- Closes the outer end of a drone's right wing and lets the air leave it smoothly.
- Datum: the leading edge at the wing's end, 1466 from the aircraft's centreline. The span limit of 3.6 m leaves 334 outboard.
- The wing ends in an open section: outer chord 184, with 4.4% camber and 13.5% thickness inside skins 1 thick. The leading edge sweeps aft by 0.099 per unit of span.
- The wing's spar strips stop 15 inboard of the end.
- Lift on the part: about 12 N in a 2 g turn.
- Sun, rain, and knocks while the wing is handled.
- As light as practical, since it sits at the end of a long arm.
- 120 right-hand pieces a year.

The load is slight and the shape curves in every direction, which favours a printed shell over a formed one with a seam. ASA stands the sun.

The section starts flush with the wing and curls upward through 45° over a length of 151 mm. The leading edge sweeps back progressively, so the chord shrinks from 184 mm to about 9 mm. The last sharp point is cut off, because it would neither print well nor survive handling. The part reaches about 136 mm outboard.

A spigot, 12 mm long, slides between the wing's skins with room for adhesive and ends 3 mm short of the spar strips. It is open in the middle.

Walls are 1.2 mm, and the inside is hollow for about three quarters of the length; the rest has a sparse printed filling. It prints upright on the spigot, with support under the ledge round it: 1.2 mm wide along the skins, but about 22 mm at the trailing edge, which starts 12 mm above the bed.

The model, in build123d:

```python
"""Wing tip right.

In the result X runs inboard, Y aft and Z up, from where the wing's leading edge would meet the aircraft's centreline.
The leading edge at the wing's end, the brief's datum, is at (-1466, 145, 0).
"""

import math
from collections import namedtuple
from functools import cache
from build123d import *

GLUE = 0.15  # bond line
SEAM = 0.09  # the wing's two skins stand this far off the chord plane, and the tip this far off the wing's end
Panel = namedtuple("Panel", "frame le te camber thick wall root end tip_length tip_curl tip spar ribs hinge flap up down")
WING = Panel((533, 299, 2.1, 1.25), (0, 0.099), (379, -0.034), 0.044, 0.135, 1, 141, 1466, 151, 45,
             ((0, 0, 0), (0.25, 10, 3), (0.5, 32, 10), (0.75, 76, 20), (0.9, 133, 27), (1, 208, 33)), 0.42, (290, 420, 508.3, 526.6, 788, 1090, 1412), 0.74, (800, 600), 22, 28)
SPIGOT = 12
TIP_WALL = 1.2


def steps(a, b, count):
    return [a + (b - a) * k / (count - 1) for k in range(count)]


def block(x0, x1, y0, y1, z0, z1):
    return Solid.make_box(x1 - x0, y1 - y0, z1 - z0, Plane((x0, y0, z0)))


def faired(rows, stretch=lambda s: s):
    """A smooth function through a table: the first column gives the others."""
    knots = [stretch(row[0]) for row in rows]
    curves = [Edge.make_spline(list(zip(knots, column)), parameters=knots).geom_adaptor() for column in list(zip(*rows))[1:]]
    return lambda s: [curve.Value(stretch(s)).Y() for curve in curves]


def outline(*runs):
    """A closed wire of splines through the runs of points, with straight lines between them."""
    runs = [[Vector(p) for p in run] for run in runs]
    edges = []
    for run, following in zip(runs, runs[1:] + runs[:1]):
        if len(run) > 1:
            edges.append(Edge.make_spline(run, parameters=list(range(len(run)))))
        if (run[-1] - following[0]).length > 1e-6:
            edges.append(Edge.make_line(run[-1], following[0]))
    return Wire(edges)


def blunted(piece, by=1.2):
    """Cuts off the point where a piece runs out aft and upward."""
    y, z = (max(tuple(corner)[k] for corner in piece.vertices()) - by for k in (1, 2))
    return piece & block(-2000, 2000, y - 2000, y, z - 2000, z)


def edges_at(p, u):
    """Leading and trailing edge of the skin's inner face."""
    return p.le[0] + p.le[1] * u + p.wall, p.te[0] + p.te[1] * u - p.wall


def naca(t, side, camber, thick):
    """A point of the unit four-digit section; t is the root of the chord fraction."""
    f = t * t
    mean = camber * (1 - ((f - 0.4) / (0.4 if f < 0.4 else 0.6)) ** 2)
    return f, mean + side * 5 * thick * (0.2969 * t - 0.126 * f - 0.3516 * f ** 2 + 0.2843 * f ** 3 - 0.1036 * f ** 4)


def foil_point(le, te, t, side, camber, thick, grow, sweep=0):
    (f, h), a, b = naca(t, side, camber, thick), naca(t - 1e-4, side, camber, thick), naca(t + 1e-4, side, camber, thick)
    nv, nw, k = -side * (b[1] - a[1]), side * (b[0] - a[0]), 1 + sweep ** 2
    size = math.sqrt(k * nv ** 2 + nw ** 2)
    return le + f * (te - le) + grow * k * nv / size, h * (te - le) + side * SEAM + grow * nw / size


def foil(p, le, te, side, grow, f0=0, f1=1):
    return [foil_point(le, te, t, side, p.camber, p.thick, grow, p.le[1]) for t in steps(math.sqrt(f0), math.sqrt(f1), 17)]


def foil_wire(p, le, te, grow, f0=0, f1=1):
    """The whole section in the plane u = 0."""
    top, bottom = ([(0, v, w) for v, w in foil(p, le, te, side, grow, f0, f1)] for side in (1, -1))
    return outline(top, bottom[::-1]) if f0 else outline(top[:0:-1] + [(0, top[0][1], 0)] + bottom[1:])


@cache
def panel_solid(p, grow, u0, u1, f0=0, f1=1):
    return Solid.make_loft([Pos(u, 0, 0) * foil_wire(p, *edges_at(p, u), grow, f0, f1) for u in (u0, u1)], ruled=True)


def spigot(p, u0, u1):
    return panel_solid(p, -GLUE - 0.05, u0, u1, 0, 0.88)


@cache
def tip(p):
    row, radius = faired(p.tip), p.tip_length / math.radians(p.tip_curl)
    le, te = edges_at(p, p.end)

    def section(t, grow, f0=0, f1=1):
        place = Pos(p.end + SEAM, 0, radius) * Rot(0, -p.tip_curl * t, 0) * Pos(0, 0, -radius)
        return place * foil_wire(p, le + row(t)[0], te + row(t)[1], grow, f0, f1)
    room = Solid.make_loft([section(t, p.wall - TIP_WALL, 0.03, 0.86) for t in steps(0.03, 0.78, 9)])
    with BuildPart() as cap:
        add(blunted(Solid.make_loft([section(1 - (1 - s) ** 1.4, p.wall) for s in steps(0, 1, 11)])))
        add(spigot(p, p.end - SPIGOT, p.end + 1))
        add(room, mode=Mode.SUBTRACT)
        add(panel_solid(p, -GLUE - TIP_WALL - 0.1, p.end - SPIGOT - 1, p.end + 0.03 * p.tip_length + 2, 0.05, 0.8), mode=Mode.SUBTRACT)
    return cap.part


piece = tip(WING)

result = mirror(piece, Plane.YZ)
```
